- Corner upright of a glazed amusement case, indoors. 600 a year; the three other corners can share its section. One of those carries a 6.4 mm cable and a pair of 1.2 mm wires up inside, kept apart.
- Stands between a floor tray (z = 0) and a roof tray (z = 985). An M8 screw enters each end on the post's axis: 12.5 mm deep below, 14.5 mm above.
- Room at the corner: 41 mm square, in from the case's outer faces, which lie 20 mm outward of the axis.
- Two panes meet here at right angles, one running forward, one to the left. Each is 4 mm thick in a rubber channel 6.8 wide and 10 deep. Pane centres lie 14.5 mm outward of the axis.
- A door sill fixes to the front face, 20 mm forward of the axis, with two 2.9 mm tapping screws at z = 365.5, 8 mm left and 2 mm right of the axis.
- Load: 29 N·m at the foot when a player pushes the case. The panes float and give no support.

Two glazing slots, screw ends and a stiff hollow section run the full length, which is what an extrusion gives in one step. With four corners to a case the die serves 2,400 lengths a year.

The section is 40 mm square with 1.5 mm walls in 6063-T6. A plain box of that size has a section modulus of about 2,860 mm³, so 29 N·m would give some 10 MPa. The slots take metal away, but their walls, the webs and the boss bring the real section to about 3,600 mm³; the stress stays under 10 MPa, and there is plenty left.

Each slot is 7 mm wide and 10 mm deep behind a 2 mm outer lip, so the rubber channel has 0.2 mm to spare on the bare metal. Some 0.07 mm of powder on each wall leaves about 0.06 mm, and the rubber gives where that runs out. A 13 mm boss in the middle, held by diagonal webs, carries a 6.8 mm port. That is the tapping size for M8, so the sawn ends are tapped 18 mm deep without drilling.

Two 2.3 mm pilots through the front wall take the sill's screws. The post is then powder coated, with its tapped ends plugged.

The part in FreeCAD (millimetres):

```python
"""Rear right post."""

import math

import FreeCAD as App
import Part
from FreeCAD import Vector

UP = Vector(0, 0, 1)
BACK = Vector(0, 1, 0)
SHEET = 1.5
PILOT_SMALL = 2.3
SHELL_TOP = 408
CASE = 466
POST = 40
POST_WALL = 1.5
POST_R = 3
ROOF_TOP = 1396
POST_XY = (CASE - POST) / 2
FLOOR_TOP, ROOF_UNDER = SHELL_TOP + SHEET, ROOF_TOP - SHEET
POST_L = ROOF_UNDER - FLOOR_TOP
SLOT_W, SLOT_DEEP, SLOT_LIP, PORT, PORT_BOSS, PORT_TAP = 7, 10, 2, 6.8, 13, 18
RAIL_SCREW_XS = (205, 215)
RAIL_SCREW_Z = 775


def rounded(*corners):
    """A closed outline through square corners (x, y) or (x, y, radius)."""
    points = [Vector(c[0], c[1], 0) for c in corners]
    starts, ends, arcs = [], [], []
    for i, corner in enumerate(corners):
        p = points[i]
        radius = corner[2] if len(corner) > 2 else 0
        to_last = (points[i - 1] - p).normalize()
        to_next = (points[(i + 1) % len(points)] - p).normalize()
        start, end = p + to_last * radius, p + to_next * radius
        middle = p + (to_last + to_next) * (radius * (1 - math.sqrt(0.5)))
        starts.append(start)
        ends.append(end)
        arcs.append([Part.Arc(start, middle, end).toShape()] if radius else [])
    edges = []
    for i in range(len(points)):
        edges.append(Part.LineSegment(ends[i - 1], starts[i]).toShape())
        edges += arcs[i]
    return Part.Face(Part.Wire(edges))


def holes(d, points, axis=UP, reach=6):
    """Cylinders that reach so far to each side of the points."""
    return [Part.makeCylinder(d / 2, 2 * reach, Vector(*p) - axis * reach, axis) for p in points]


RAIL_SCREWS = [(x, RAIL_SCREW_Z) for x in RAIL_SCREW_XS]
REAR_POST_PILOTS = [(x - POST_XY, -POST / 2, z - FLOOR_TOP) for x, z in RAIL_SCREWS]


def cable_ducts():
    """The two ducts, one to each side of a 2 mm web on the diagonal."""
    h, w = POST / 2, POST_WALL
    near, floor = h - SLOT_LIP - SLOT_W, SLOT_DEEP - h
    web = 2 / 2
    shift = web * math.sqrt(2)
    r = PORT_BOSS / 2
    along = math.sqrt(r**2 - web**2)
    k = math.sqrt(0.5)
    boss_high = Vector((along + web) * k, (along - web) * k, 0)
    boss_low = Vector((web - along) * k, (-along - web) * k, 0)
    outline = Part.makePolygon([
        boss_low,
        Vector(w - h + shift, w - h, 0),
        Vector(near - w, w - h, 0),
        Vector(near - w, floor + w, 0),
        Vector(h - w, floor + w, 0),
        Vector(h - w, h - w - shift, 0),
        boss_high,
    ])
    boss = Part.Arc(boss_high, Vector(r * k, -r * k, 0), boss_low).toShape()
    duct = Part.Face(Part.Wire(outline.Edges + [boss])).extrude(UP * POST_L)
    duct = duct.makeFillet(0.8, [e for e in duct.Edges if e.BoundBox.ZLength > POST_L / 2])
    return [duct, duct.mirror(Vector(0, 0, 0), Vector(1, -1, 0))]


def post_body():
    """An extruded post with its outer corner at +x +y: two glazing slots, a screw port, two cable ducts."""
    h = POST / 2
    near, far, floor = h - SLOT_LIP - SLOT_W, h - SLOT_LIP, SLOT_DEEP - h
    section = rounded((-h, -h, POST_R), (near, -h, 0.5), (near, floor), (far, floor), (far, -h, 0.5), (h, -h, 1), (h, h, POST_R), (-h, h, 1), (-h, far, 0.5), (floor, far), (floor, near), (-h, near, 0.5))
    body = section.extrude(UP * POST_L)
    for duct in cable_ducts():
        body = body.cut(duct)
    body = body.cut(Part.makeCylinder(PORT / 2, POST_L))
    for tap in holes(8, [(0, 0, 0), (0, 0, POST_L)], reach=PORT_TAP):  # M8
        body = body.cut(tap)
    return body


post = post_body()
for pilot in holes(PILOT_SMALL, REAR_POST_PILOTS, BACK, 3):
    post = post.cut(pilot)

result = post
Part.show(result)
```
